When a visitor forces a robot's head up or down, its tilt drive must slip at 2 N m before the worm gearbox suffers. This gear is the slipping member. It rides on a hub shank of 11.96 mm diameter and is driven by a 20-tooth brass pinion, module 1, 20°, 6 mm wide, at 30 mm centres. Two bronze washers, 28 mm across and 1 mm thick, turn with the hub and grip the gear from both sides under 600 N. Only 12.4 mm lies between a bearing and the head's arm. It must also hold the hub's flange, 30 mm across and 3.5 mm thick, a disc spring 0.93 mm high and a 2 mm nut. The head moves at up to 30°/s. The plan is for 2,000 a year.

At 30 mm centres the pinion calls for 40 teeth. At slip they carry 2/0.020 = 100 N, which is about 43 MPa over a 6 mm face. I use free-cutting steel, turned and then hobbed on its own bore, so that teeth and bore run true.

Width is the difficulty. Flange, washers, spring and nut take 8.4 of the 12.4 mm, so a solid 6 mm gear doesn't fit between the washers. I sink a recess 31 mm across into one face, which leaves a 2.5 mm web. One washer and part of the flange lie inside the gear, while the teeth keep their full width. The rim is still 3.25 mm thick under the teeth.

The web is the clutch's plate. With friction of about 0.16, 600 N on two faces at a mean radius of 10.5 mm gives 2.0 N m. The 12 mm bore turns freely on the shank.

CAD program (CadQuery, mm):

```python
"""Tilt gear. Its web is the clutch's plate: a hand on the head turns the hub in it, and spares the worm."""

import math
import cadquery as cq

MODULE, BACKLASH = 1, 0.12  # all spur gears; each wheel's teeth are so much thinner
TILT_TEETH = 40
NECK_FACE = 6
TILT_GEAR_WEB = 2.5
CLUTCH_THREAD = 12
CLUTCH_FLANGE = 30


def gear_outline(teeth):
    """Involute teeth of 20 degrees, one of them on +x."""
    pitch, pressure = MODULE * teeth / 2, math.radians(20)
    base, tip, root = pitch * math.cos(pressure), pitch + MODULE, pitch - 1.25 * MODULE
    involute = lambda a: math.tan(a) - a
    half = lambda r: (math.pi * MODULE / 2 - BACKLASH) / (2 * pitch) + involute(pressure) - involute(math.acos(min(base / r, 1)))
    at = lambda r, a: (r * math.cos(a), r * math.sin(a))
    foot = max(base, root)
    middle = foot + 0.45 * (tip - foot)
    step = 2 * math.pi / teeth
    outline = cq.Workplane("XY").moveTo(*at(root, -half(foot)))
    for k in range(teeth):
        a = k * step
        if foot > root:
            outline = outline.lineTo(*at(foot, a - half(foot)))
        outline = (
            outline.threePointArc(at(middle, a - half(middle)), at(tip, a - half(tip)))
            .threePointArc(at(tip, a), at(tip, a + half(tip)))
            .threePointArc(at(middle, a + half(middle)), at(foot, a + half(foot)))
        )
        if foot > root:
            outline = outline.lineTo(*at(root, a + half(foot)))
        outline = outline.threePointArc(at(root, a + step / 2), at(root, a + step - half(foot)))
    return outline.close()


TILT_GEAR_RECESS = [(CLUTCH_FLANGE / 2 + 0.5, NECK_FACE), (CLUTCH_FLANGE / 2 + 0.5, TILT_GEAR_WEB), (CLUTCH_THREAD / 2 + 0.3, TILT_GEAR_WEB), (CLUTCH_THREAD / 2, TILT_GEAR_WEB - 0.3)]

recess = (
    cq.Workplane("XZ")
    .polyline([(0, NECK_FACE), *TILT_GEAR_RECESS, (CLUTCH_THREAD / 2, 0), (0, 0)])
    .close()
    .revolve(360, (0, 0, 0), (0, 1, 0))
)

result = gear_outline(TILT_TEETH).extrude(NECK_FACE).cut(recess)
```
